Design the housing that joins a drone's motor to its arm and holds the motor's driver board. 600 a year.

Origin: the motor's upright axis crosses the arm's axis; the arm lies toward -x. The arm is a 30 mm tube ending at x = -48, with a 3.1 mm hole in its -y side at x = -62. The motor's foot bears at z = 14. It has a 28 mm pilot 2 mm high, four M4 threads on a 38 mm circle at 45 degrees, and three 7 mm plug bushes at radius 33, at 0 and ±27 degrees from +x.

Those plugs meet sockets on the board, 82 mm across, whose top is at z = -9.4 and whose sockets stand 13 mm high. Its four M3 holes form a 52.5 mm square. A heat-shedding cover, 86 mm across, has its inner face at z = -13, against 2 mm spacers under the 1.6 mm board; its screws go through spacers and board and enter up to 6 mm.

Leads of 4, 4 and 3.2 mm run into the tube. Thrust is 98 N up, torque 3.6 N m. Crews remove it on site with keys.

The pod has to hold the motor upright, keep the board in line with its plugs and come off the tube easily. I mill it from 6061, from four sides. A casting would still need bores and faces cut, and 600 a year hardly repays the tool.

The body is a 90 mm drum with a 3.5 mm deck under the motor and 3 mm walls round an 84 mm cavity. Four posts end at z = -9.4, where the board seats, and are tapped M3, 7 mm deep. An 86.1 mm rebate takes the cover.

Toward the arm, a boss bored 30.2 mm takes 38 mm of tube. It is slit on the +y side, through to the bore over the outer 27 mm, and drawn shut there by two M4 screws. Its wall is only 2.4 mm, so a rib on the other side gives an M3 locating screw 3.9 mm of thread. That screw enters the tube's hole and keeps the motor upright before the clamp is tight. A 20 mm passage leads the wires through.

CAD program (build123d, mm):

```python
"""Motor pod."""

import math
from build123d import *

CLEAR = {3: 3.4, 4: 4.5, 5: 5.5}  # clearance holes, ISO 273
PITCH = {3: 0.5, 4: 0.7, 5: 0.8, 6: 1}  # coarse threads, ISO 261
LEAD_IN = 0.5
SOCKET_BORE = 30.2
POD, POD_TOP, POD_BOTTOM, POD_CAVITY, POD_DECK, POD_EDGE = 90, 14, -15, 84, 3.5, 1
POD_NECK, POD_NECK_SIDES, POD_BLEND = -46, (-19, 26.5), 6.5
POD_BOSS, POD_BOSS_END, POD_SEAT, POD_RIB = 35, -86, -48, 8
POD_GROOVES, POD_GROOVE_DEPTH, POD_GROOVE_START = (-82, -76, -70), 0.6, 55  # they leave ribs round the boss, from so many degrees beside the ear
POD_WAY = 20
POD_EAR_REACH, POD_EAR_HEIGHT, POD_SPOT_FACE, POD_SLIT = 26, 14, 8, 1.5
POD_SLIT_SAW, POD_SLIT_END = 32, (-64, 30.4)
POD_SCREWS, POD_SCREW_Y, POD_PEG = (-79, -67), 21.8, -62
COVER = 86
COVER_SEAT = -13
FIN_PITCH = 7.5
COVER_REBATE, COVER_REBATE_FLOOR = COVER + 0.1, COVER_SEAT + 0.2  # the cover bears on the board's spacers, not in its rebate
COVER_SCREWS = 7 * FIN_PITCH  # their square, so that each lies between two fins
POD_POST, POD_POST_BLEND, POD_POST_THREAD = 8, 4.5, 7
DRIVER_THICK = 1.6
DRIVER_LIFT = 2
DRIVER_TOP = COVER_SEAT + DRIVER_LIFT + DRIVER_THICK
PHASE_RADIUS = 33
PHASE_ANGLES = (-27, 0, 27)
PHASE_HOLE = 7
PHASE_PLAY = 0.5
BASE_PILOT = 28
BASE_PILOT_SEAT = BASE_PILOT + 0.05
BASE_SCREWS = 38
UP, DOWN = (Align.CENTER, Align.CENTER, Align.MIN), (Align.CENTER, Align.CENTER, Align.MAX)


def polar(radius, angle):
    return radius * math.cos(math.radians(angle)), radius * math.sin(math.radians(angle))


def bolt_circle(diameter, count=4, start=45):
    return [polar(diameter / 2, start + 360 * k / count) for k in range(count)]


def grid(across_x, across_y):
    return [(i * across_x / 2, j * across_y / 2) for i, j in ((1, 1), (-1, 1), (-1, -1), (1, -1))]


def half_section(*points):
    """The half section of a round piece, from (diameter, height) corners."""
    with BuildSketch(Plane.XZ) as section:
        Polygon(*[(d / 2, z) for d, z in points], align=None)
    return section.sketch


def tapped_hole(size, depth):
    """Cuts a blind tapped hole and its pilot at the active locations."""
    pilot = round(size - PITCH[size], 1)
    bottom = depth + 3 * PITCH[size]
    with BuildPart(mode=Mode.PRIVATE) as hole:
        revolve(half_section((0, 0), (size, 0), (size, -depth), (pilot, -depth), (pilot, -bottom), (0, -bottom - pilot / 2 * math.tan(math.radians(20)))), Axis.Z)
    add(hole.part, mode=Mode.SUBTRACT)


def pod_plan():
    with BuildSketch() as plan:
        Circle(POD / 2)
        with Locations((POD_NECK, POD_NECK_SIDES[0])):
            Rectangle(-POD_NECK, POD_NECK_SIDES[1] - POD_NECK_SIDES[0], align=Align.MIN)
        fillet(plan.vertices().filter_by(lambda v: POD_NECK + 1 < v.X < 0), POD_BLEND)
    return plan.sketch


def pod_boss_section():
    corner = Vector(POD_NECK_SIDES[0], POD_RIB / 2)
    tangent = polar(POD_BOSS / 2, math.degrees(math.atan2(corner.Y, corner.X) - math.acos(POD_BOSS / 2 / corner.length)))
    with BuildSketch() as section:
        Circle(POD_BOSS / 2)
        Rectangle(POD_EAR_REACH, POD_EAR_HEIGHT, align=(Align.MIN, Align.CENTER))
        fillet(section.vertices().filter_by(lambda v: 0 < v.X < POD_BOSS / 2), POD_BLEND)
        fillet(section.vertices().group_by(Axis.X)[-1], 1.5)
        Polygon(tangent, (corner.X, corner.Y), (corner.X, -corner.Y), (tangent[0], -tangent[1]), align=None)  # a rib gives the locating screw its thread
    return section.sketch


POD_GROOVE_PATH = (POD_BOSS + POD_SLIT_SAW) / 2 - POD_GROOVE_DEPTH


def pod_groove():
    with BuildSketch() as groove:
        with BuildLine(mode=Mode.PRIVATE) as path:
            CenterArc((0, 0), POD_GROOVE_PATH, POD_GROOVE_START, 360 - 2 * POD_GROOVE_START)
        SlotArc(path.wire(), POD_SLIT_SAW)
    return groove.sketch


def pod_cavity():
    with BuildSketch() as cavity:
        Circle(POD_CAVITY / 2)
        with PolarLocations(COVER_SCREWS / math.sqrt(2), 4, 45):  # posts for the cover screws
            SlotCenterPoint((POD_POST, 0), (0, 0), POD_POST, mode=Mode.SUBTRACT)
        offset(amount=-POD_POST_BLEND)
        offset(amount=POD_POST_BLEND)  # rounds the corners beside the posts
    return cavity.sketch


with BuildPart() as pod:
    extrude(Plane.XY.offset(POD_BOTTOM) * pod_plan(), amount=POD_TOP - POD_BOTTOM, dir=(0, 0, 1))
    chamfer(pod.edges().filter_by(Axis.Z, reverse=True).filter_by(lambda e: e.center().X > POD_NECK + 0.1), POD_EDGE)
    extrude(Plane.YZ.offset(POD_BOSS_END) * pod_boss_section(), amount=POD_NECK - POD_BOSS_END, dir=(1, 0, 0))
    for at in POD_GROOVES:
        extrude(Plane.YZ.offset(at) * pod_groove(), amount=POD_SLIT / 2, both=True, mode=Mode.SUBTRACT)
    extrude(Plane.XY.offset(POD_TOP - POD_DECK) * pod_cavity(), amount=POD_TOP - POD_BOTTOM, dir=(0, 0, -1), mode=Mode.SUBTRACT)
    with Locations(Pos(0, 0, POD_BOTTOM) * Rot(180, 0, 0)):
        Hole(POD_CAVITY / 2, DRIVER_TOP - POD_BOTTOM)
        Hole(COVER_REBATE / 2, COVER_REBATE_FLOOR - POD_BOTTOM)
    with Locations(*[Pos(x, y, DRIVER_TOP) * Rot(180, 0, 0) for x, y in grid(COVER_SCREWS, COVER_SCREWS)]):
        tapped_hole(3, POD_POST_THREAD)
    with Locations((0, 0, POD_TOP)):  # motor foot: pilot, four M4, phase plugs
        Hole(BASE_PILOT_SEAT / 2, POD_DECK)
        with Locations(*bolt_circle(BASE_SCREWS)):
            Hole(CLEAR[4] / 2, POD_DECK)
        with Locations(*[polar(PHASE_RADIUS, a) for a in PHASE_ANGLES]):
            Hole((PHASE_HOLE + PHASE_PLAY) / 2, POD_DECK)
    with Locations(Pos(POD_BOSS_END, 0, 0) * Rot(0, -90, 0)):
        CounterSinkHole(SOCKET_BORE / 2, SOCKET_BORE / 2 + LEAD_IN, POD_SEAT - POD_BOSS_END, 90)
        Hole(POD_WAY / 2, -POD_BOSS_END - POD_CAVITY / 2 + 3)
    with BuildSketch():  # slit
        SlotCenterPoint((POD_BOSS_END, POD_SLIT_END[1]), POD_SLIT_END, POD_SLIT_SAW)
    extrude(amount=POD_SLIT / 2, both=True, mode=Mode.SUBTRACT)
    with Locations(*[(x, POD_SCREW_Y) for x in POD_SCREWS]):
        Cylinder(CLEAR[4] / 2, POD_EAR_HEIGHT, align=UP, mode=Mode.SUBTRACT)
        Cylinder(4 / 2, POD_EAR_HEIGHT, align=DOWN, mode=Mode.SUBTRACT)
        with Locations((0, 0, POD_EAR_HEIGHT / 2)):
            Cylinder(POD_SPOT_FACE / 2, POD_EAR_HEIGHT, align=UP, mode=Mode.SUBTRACT)
    with Locations(Pos(POD_PEG, POD_NECK_SIDES[0], 0) * Rot(90, 0, 0)):  # M3: its screw reaches through the tube, and holds the motor upright
        Hole(3 / 2, POD_RIB)

result = pod.part
```
